- The moving pan of a battery drawer in a guided vehicle; it is pulled out by hand through a side door.
- Datum: y = 0 at the battery's middle, the front at negative y; z from the pan's underside.
- Battery: 25 kg, case 200 wide and 520 long. Thin feet at both ends have M6 screw holes at x = ±75, y = ±270 and reach y = ±280.
- Its plug socket is at the rear, centred at z = 52, and must stay open.
- Slides: one each side, 214 mm between them, with M5 threads at y = 0 and ±270, z = 26.5.
- Room: y = -330 to 300.
- Two people lift the battery off when it is out.
- Vehicle shocks; indoors. 20 a year.

The pan hangs between two slides, so it is a folded channel of 2 mm S235: 214 mm over its sides, which are 45 mm high and take the slides' screws. Between side and battery 5 mm remain, and the low button heads, 2.75 mm high, fit there.

The front has a 60 mm wall with a 110 x 28 mm hand hole, so the drawer needs no separate handle. It stands at y = -315, 33 mm clear of the battery's foot, which is room for fingers. The rear has no wall, and the socket meets its plug freely.

The battery is screwed down through its feet into four M6 clinch nuts, since nobody can hold a nut under the pan. Its weight lies on the floor's edges, so a 150 x 450 mm opening in the middle saves about 1 kg.

The blank is laser-cut and its edges are brushed, as hands reach in here. It is zinc plated after folding.

The part in FreeCAD (millimetres):

```python
"""Battery tray. A pan between the slides, with a hand hole in its front wall. Here z = 0 is the chassis's floor, 15 below the pan's underside."""

import math
import FreeCAD as App
import Part
from FreeCAD import Vector

BATTERY = (200, 520, 230)
BATTERY_FOOT = (180, 20, 3)
BATTERY_SCREWS = (150, BATTERY[1] + BATTERY_FOOT[1])
TRAY_W, TRAY_T, TRAY_Z, TRAY_ENDS, TRAY_SIDE, TRAY_FRONT = 214, 2, 15, (-315, 290), 45, 60  # TRAY_Z counts from the chassis's floor, the heights of side and front from the pan's underside; the tray passes over the open door
SLIDE_H = 53
SLIDE_SCREWS = (-270, 0, 270)
SLIDE_Z = TRAY_Z + SLIDE_H / 2
EDGE_BREAK, FINGER_D = 0.3, 10  # cut sheet edges that a hand meets are brushed off before folding; smaller holes take screws and clinch nuts, and stay square


def folded(outer, inner, along, thickness, radius):
    """A folded sheet: its section lies between the outer and the inner corners, and runs along a vector."""
    sheet = Part.Face(Part.makePolygon(outer + inner[::-1] + outer[:1])).extrude(along)
    for corners, r in ((inner, radius), (outer, radius + thickness)):
        middles = [corner + along * 0.5 for corner in corners[1:-1]]
        bends = [e for e in sheet.Edges if any(e.CenterOfMass.distanceToPoint(m) < 0.01 for m in middles)]
        sheet = sheet.makeFillet(r, bends)
    return sheet


def is_smooth(sheet, edge):
    """Whether the faces on both sides of an edge are tangent there."""
    point = edge.valueAt((edge.FirstParameter + edge.LastParameter) / 2)
    faces = sheet.ancestorsOfType(edge, Part.Face)
    a, b = [face.normalAt(*face.Surface.parameter(point)) for face in (faces[0], faces[-1])]
    return abs(a.dot(b)) > 0.999


def cut_edges(sheet):
    """The laser-cut edges of both faces of a folded sheet, but for those of its small holes."""
    skin = sorted(sheet.Faces, key=lambda face: face.Area)[-2:]
    edges = []
    for face in skin:  # grows across the bends
        for edge in face.Edges:
            if is_smooth(sheet, edge):
                for other in sheet.ancestorsOfType(edge, Part.Face):
                    if not any(other.isSame(known) for known in skin):
                        skin.append(other)
            elif not (edge.isClosed() and edge.Length < math.pi * FINGER_D):
                edges.append(edge)
    return edges


CLINCH = {4: (5.4, 7.9, 2), 5: (6.4, 8.7, 2), 6: (8.75, 11, 4)}  # hole, body and height of a clinch nut
CLEAR = {3: 3.4, 4: 4.5, 5: 5.5, 6: 6.6, 8: 9, 10: 11}
brushed = True

(front, rear), half = TRAY_ENDS, TRAY_W / 2

# pan with its two sides
top, floor = TRAY_Z + TRAY_SIDE, TRAY_Z + TRAY_T
pan = folded(
    [Vector(-half, rear, top), Vector(-half, rear, TRAY_Z), Vector(half, rear, TRAY_Z), Vector(half, rear, top)],
    [Vector(-half + TRAY_T, rear, top), Vector(-half + TRAY_T, rear, floor), Vector(half - TRAY_T, rear, floor), Vector(half - TRAY_T, rear, top)],
    Vector(0, -(rear - front - 3 * TRAY_T), 0), TRAY_T, TRAY_T)

# front wall
x, top = half - 3 * TRAY_T, TRAY_Z + TRAY_FRONT
wall = folded(
    [Vector(-x, front, top), Vector(-x, front, TRAY_Z), Vector(-x, front + 10, TRAY_Z)],
    [Vector(-x, front + TRAY_T, top), Vector(-x, front + TRAY_T, floor), Vector(-x, front + 10, floor)],
    Vector(2 * x, 0, 0), TRAY_T, TRAY_T)
tray = pan.fuse(wall).removeSplitter()

# hand hole
r, z = 28 / 2, TRAY_Z + TRAY_FRONT / 2
x = 110 / 2 - r
slot = Part.Wire([
    Part.LineSegment(Vector(-x, front, z - r), Vector(x, front, z - r)).toShape(),
    Part.Arc(Vector(x, front, z - r), Vector(x + r, front, z), Vector(x, front, z + r)).toShape(),
    Part.LineSegment(Vector(x, front, z + r), Vector(-x, front, z + r)).toShape(),
    Part.Arc(Vector(-x, front, z + r), Vector(-x - r, front, z), Vector(-x, front, z - r)).toShape(),
])
cuts = [Part.Face(slot).extrude(Vector(0, TRAY_T, 0))]

# slide screws
for y in SLIDE_SCREWS:
    cuts.append(Part.makeCylinder(CLEAR[5] / 2, TRAY_W, Vector(-half, y, SLIDE_Z), Vector(1, 0, 0)))

# clinch nuts and window under the battery
for x in (-BATTERY_SCREWS[0] / 2, BATTERY_SCREWS[0] / 2):
    for y in (-BATTERY_SCREWS[1] / 2, BATTERY_SCREWS[1] / 2):
        cuts.append(Part.makeCylinder(CLINCH[6][0] / 2, TRAY_T, Vector(x, y, TRAY_Z)))
w, d = BATTERY[0] - 50, BATTERY[1] - 70
window = Part.makeBox(w, d, TRAY_T, Vector(-w / 2, -d / 2, TRAY_Z))
cuts.append(window.makeFillet(20, [e for e in window.Edges if e.BoundBox.ZLength > TRAY_T / 2]))

for tool in cuts:
    tray = tray.cut(tool)
tray = tray.removeSplitter()
if brushed:
    tray = tray.makeChamfer(EDGE_BREAK, cut_edges(tray))

result = tray
Part.show(result)
```
